Background: a mower's front hood, of 1.5 mm sheet and about 10 kg with its fittings, comes off for service. A rib inside each side edge joins it to the body's side plate. One person must be able to set the hood down before fixing it.

Interfaces, as (y rearward, z above ground) in mm:
- Hood outside: radius 720 about (−162, −100), from the crown to 34.5° forward, then straight on to a corner at (−585, 483) and down the nose.
- The side plate, 4 thick, lies against the rib. The two plates stand 1032 apart, and the hood's sheet between them is 1031 wide. M6 × 12 screws with 1.6 washers come through 6.6 holes in the plate at (−567, 366), (−567, 453), and on radius 702 at 2.2°, 16° and 29.8° forward of the crown.
- Supports on the frame, both welded to the inner face of the side plate: a tube, top z 355, y −565 to −525; a tab, top z 583.8, 28 wide, centred at y −188.

Needed: 600 a year, for outdoor use.

The screw decides the thickness: 12 − 4 − 1.6 leaves 6.4 mm, so a 6 mm plate uses its full length of thread. The rib is laser cut from S235, tapped M6, welded into the hood and painted with it. Loose nuts could not be held behind a closed hood.

Each rib is welded in flush with the sheet's edge. Ribs 0.5 mm proud of it would make the hood 1032 mm wide, exactly the room between the side plates, and once painted it would not drop in. Flush ribs leave 0.5 mm on each side, which the screws close.

The outer edge follows the inside of the sheet. The inner edge lies 32 mm in from the hood's outside, which leaves 14 mm from each screw's centre to that edge. A 6 mm radius at the upper nose corner clears the bend in the sheet.

For setting down, the lower end stops at z 356 and a 24 mm heel projects to z 584.8 over the tab. Both stand 1 mm clear when the screws are in. Welding can leave a support 0.5 mm high, and paint on both faces takes up to 0.2 mm, together 0.7 mm. With a gap of only 0.2 mm the hood would then sit 0.5 mm too high, more than the 0.3 mm of play round each screw, and the screws would not go in.

With the screws out, the hood settles by about 1 mm, and each end is lifted by that much to start its first screw.

Foot and heel also stand in the corners where the tube and the tab are welded to the side plate. Square edges would land on the fillets and hold the hood too high for its screws. The outer lower edges are therefore bevelled 4 × 4 mm; the 2 mm left is ample for a 10 kg hood. The tab's fillet is longer than the heel, and beside the heel the rib's own edge passes only 3 mm above the tab. The heel's bevel therefore runs on 6 mm forward of it, and rearward to the end of the rib.

A 6 mm plate has no room for such a bevel on both faces, so the ribs are handed. All are cut alike; then half are bevelled on one face for the left side of the mower, and half on the other face for the right. The program draws the left rib.

The part in build123d (millimetres):

```python
"""Hood rib. Welded inside each edge of the hood and tapped for its screws; its foot and its heel lie on the frame while the screws are out.

Drawn flat: x is the brief's y, y is the brief's z, and the thickness lies half on each side of z = 0.
This is the left rib, with its outer face toward +z; the right one is its mirror image, bevelled on the other face."""

from math import cos, radians, sin, tan
from build123d import *

SHEET = 1.5
NOSE_Y = -585
TOP_Z = 620
HOOD_R = 720
CROWN_Y = -162
HOOD_ARC = 34.5
HOOD_AXIS_Z = TOP_Z - HOOD_R
HOOD_SCREW_IN, HOOD_SCREW_Z, HOOD_SCREW_ANGLES = 18, (366, 453), (2.2, 16, 29.8)
HOOD_RIB_T = 6
CROSS_TUBE = (40, 50)
LADDER_Z = 330
TAB_W = 28
REST_Y, REST_Z, REST_GAP = -188, 584.8, 1  # with its screws out, the hood lies on two tabs and on the front cross tube
BEVEL = 4  # clears the fillets that hold tube and tab to the side plate


def holes(d, places):
    """Round holes in the open sketch."""
    with Locations(*places):
        Circle(d / 2, mode=Mode.SUBTRACT)


def polar(r, angle, centre=(0, 0)):
    return centre[0] + r * cos(radians(angle)), centre[1] + r * sin(radians(angle))


def on_hood(angle, inside=0):
    return polar(HOOD_R - inside, 90 + angle, (CROWN_Y, HOOD_AXIS_Z))


def brow(inside=0):
    """The corner between the nose and the slope of the hood."""
    y, z = on_hood(HOOD_ARC, inside)
    return NOSE_Y + inside, z - (y - NOSE_Y - inside) * tan(radians(HOOD_ARC))


HOOD_SCREWS = [(NOSE_Y + HOOD_SCREW_IN, z) for z in HOOD_SCREW_Z] + [on_hood(a, HOOD_SCREW_IN) for a in HOOD_SCREW_ANGLES]

deep, foot, start = 32, LADDER_Z + CROSS_TUBE[1] / 2 + REST_GAP, 0.8
with BuildPart() as part:
    with BuildSketch() as sketch:
        with BuildLine():
            for inside in (SHEET, deep):
                ThreePointArc(on_hood(start, inside), on_hood(HOOD_ARC / 2, inside), on_hood(HOOD_ARC, inside))
            Line(on_hood(start, SHEET), on_hood(start, deep))
            Polyline(on_hood(HOOD_ARC, SHEET), brow(SHEET), (NOSE_Y + SHEET, foot), (NOSE_Y + deep, foot), brow(deep), on_hood(HOOD_ARC, deep))
        make_face()
        with Locations((REST_Y, REST_Z)):
            Rectangle(TAB_W - 4, 8, align=(Align.CENTER, Align.MIN))
        fillet(sketch.vertices().sort_by_distance((*brow(SHEET), 0))[0], 6)
        holes(6, HOOD_SCREWS)
    extrude(amount=HOOD_RIB_T / 2, both=True)
    outer = HOOD_RIB_T / 2
    # Bevels under foot and heel; the heel's runs past the tab's fillet and out at the end of the rib
    for low, front, rear in ((foot, NOSE_Y, NOSE_Y + deep + 1), (REST_Z, REST_Y - TAB_W / 2 - BEVEL, CROWN_Y)):
        with BuildSketch(Plane.YZ.offset(front)):
            Polygon((low - 1, outer - BEVEL - 1), (low + BEVEL + 1, outer + 1), (low - 1, outer + 1), align=None)
        extrude(amount=rear - front, mode=Mode.SUBTRACT)

result = part.part
```
